Light from two board LEDs must reach the front of a transceiver port, over the top of its cage, at up to 85 °C. In mm from port middle (x), mouth (y) and board (z): the LEDs are at x ±3.0, y 51.5; the bezel has 2.1 holes at x ±3.0, z 15, about y 4.4. On the way there are lanes 2.25 wide at x ±3.0 between heat sink pins, y 14.5 to 44.3, and the cage's rear parts end at y 49.3. A 0.15 thick spring clip offers three forks with 1.3 bores: one facing front at x 0, y 7.5, z 13.4, and two at x ±4.43, y 50.3, z 5.9, open to the rear. The pair goes in by a forward push and must stay put when a finger presses the tips; 400,000 pairs a year.

Both pipes are one moulding in clear polycarbonate; acrylic softens too near 85 °C. The mould is polished, since the walls must reflect.

Each pipe is about 2.0 mm wide in its lane, 0.1 mm clear on each side, and 2.1 mm tall. Behind the pins it widens towards 2.5 mm, to gather more light at an entry face 2.0 mm above the board. The bend has radii of 5 mm outside and 2 mm inside. In front the square section tapers from y 6.8 into a round tip of 1.9 mm at y 2.7. At the bezel it is still 2.3 mm across its corners, too large for the 2.1 mm hole, so the taper must end farther back or the hole must grow.

Two bars join the pipes, one in front and one behind the bend. Pegs of 1.2 mm sit in the forks. The front peg has a cone, 0.7 growing to 1.5 mm, which finds its bore, snaps through and then holds against a push on the tips. Draft of 0.6° runs both ways from the height of the rear pegs.

The model, in CadQuery:

```python
"""Light pipe pair."""

from math import radians, tan
import cadquery as cq

SINK_TOP = 18.0
CLIP_T = 0.15
FORK_Y = 7.5
PIPE_X, PIPE_Z, PIPE_W, PIPE_H = 3.0, 15.0, 2.0, 2.1
TIP_Y, TIP_D, TAPER_END, FLARE_START, FLARE_END = 2.7, 1.9, 6.8, 44.3, 47.9
ENTRY_W, ENTRY_Z, LEG_FRONT, LEG_BACK, INNER_R, OUTER_R = 2.5, 2.0, 49.7, 53.1, 2.0, 5.0
PEG_D, PEG_X, PEG_Y, PEG_Z, NOSE_Z = 1.2, 5.1, 50.3, 5.9, 13.4
HEAD_D, HEAD_TIP, HEAD_L = 1.5, 0.7, 1.1  # the front peg's cone finds its fork first, and takes a push on the tips
WEB_Y, WEB_T, WEB_Z = 7.8, 1.1, 12.5
BAR_Z, BAR, BAR_W, RECESS_W, RECESS_D = 3.9, 1.0, 8.4, 2.9, 0.2
DRAFT_ANGLE = 0.6
DRAFT = tan(radians(DRAFT_ANGLE))


def symmetric(*half):
    """Lists the points of an outline from its right half."""
    return [*half, *[(-u, v) for u, v in reversed(half)]]


top, under = PIPE_Z + PIPE_H / 2, PIPE_Z - PIPE_H / 2

# one pipe, round the bend to its entry face
pipe = (
    cq.Workplane("YZ", origin=(PIPE_X, 0, 0))
    .polyline([
        (TAPER_END, top),
        (LEG_BACK - DRAFT * (top - BAR_Z), top),
        (LEG_BACK, BAR_Z),
        (LEG_BACK - DRAFT * (BAR_Z - ENTRY_Z), ENTRY_Z),
        (LEG_FRONT + DRAFT * (under - ENTRY_Z), ENTRY_Z),
        (LEG_FRONT, under),
        (TAPER_END, under),
    ])
    .close()
    .extrude(ENTRY_W / 2, both=True)
    .edges(cq.selectors.NearestToPointSelector((PIPE_X, LEG_BACK, top)))
    .fillet(OUTER_R)
    .edges(cq.selectors.NearestToPointSelector((PIPE_X, LEG_FRONT, under)))
    .fillet(INNER_R)
)

# narrower between the pins of the sink; draft up and down from the pegs
half = PIPE_W / 2 + DRAFT * (PIPE_Z - PEG_Z)
sides = (
    cq.Workplane("XY", origin=(PIPE_X, 0, PEG_Z))
    .polyline(symmetric((half, 0), (half, FLARE_START), (ENTRY_W / 2, FLARE_END), (ENTRY_W / 2, LEG_BACK + BAR)))
    .close()
    .extrude(SINK_TOP, taper=DRAFT_ANGLE)
    .mirror("XY", (0, 0, PEG_Z), union=True)
)
pipe = pipe.intersect(sides)

# from square to a round tip
wide, narrow = (PIPE_W + DRAFT * PIPE_H) / 2, (PIPE_W - DRAFT * PIPE_H) / 2
tip = (
    cq.Workplane("XZ", origin=(PIPE_X, TAPER_END, PIPE_Z))
    .polyline([(-wide, -PIPE_H / 2), (wide, -PIPE_H / 2), (narrow, PIPE_H / 2), (-narrow, PIPE_H / 2)])
    .close()
    .transformed(offset=(0, 0, TAPER_END - TIP_Y), rotate=(0, 0, 45))
    .circle(TIP_D / 2)
    .loft(ruled=True)
)

peg = (
    cq.Workplane("YZ", origin=(PIPE_X, PEG_Y, PEG_Z))
    .circle(PEG_D / 2)
    .extrude(PEG_X - PIPE_X)
)
pair = pipe.union(tip).union(peg).mirror("YZ", union=True)

# front bar and its peg
web = cq.Workplane("XY", origin=(0, WEB_Y, WEB_Z)).box(
    2 * PIPE_X - PIPE_W, WEB_T, PIPE_Z - WEB_Z, centered=(True, False, False)
)
head_y = FORK_Y - CLIP_T
nose = (
    cq.Workplane("XY", origin=(0, 0, NOSE_Z))
    .polyline([
        (0, WEB_Y),
        (PEG_D / 2, WEB_Y),
        (PEG_D / 2, head_y),
        (HEAD_D / 2, head_y),
        (HEAD_TIP / 2, head_y - HEAD_L),
        (0, head_y - HEAD_L),
    ])
    .close()
    .revolve(360, (0, 0, 0), (0, 1, 0))
)

# rear bar
bar = (
    cq.Workplane("XY", origin=(0, LEG_BACK - RECESS_D, BAR_Z))
    .box(BAR_W, BAR + RECESS_D, BAR, centered=(True, False, True))
    .cut(
        cq.Workplane("XY", origin=(0, LEG_BACK + BAR - RECESS_D, BAR_Z))
        .box(RECESS_W, RECESS_D, BAR, centered=(True, False, True))
    )
)

result = pair.union(web).union(nose).union(bar)
```
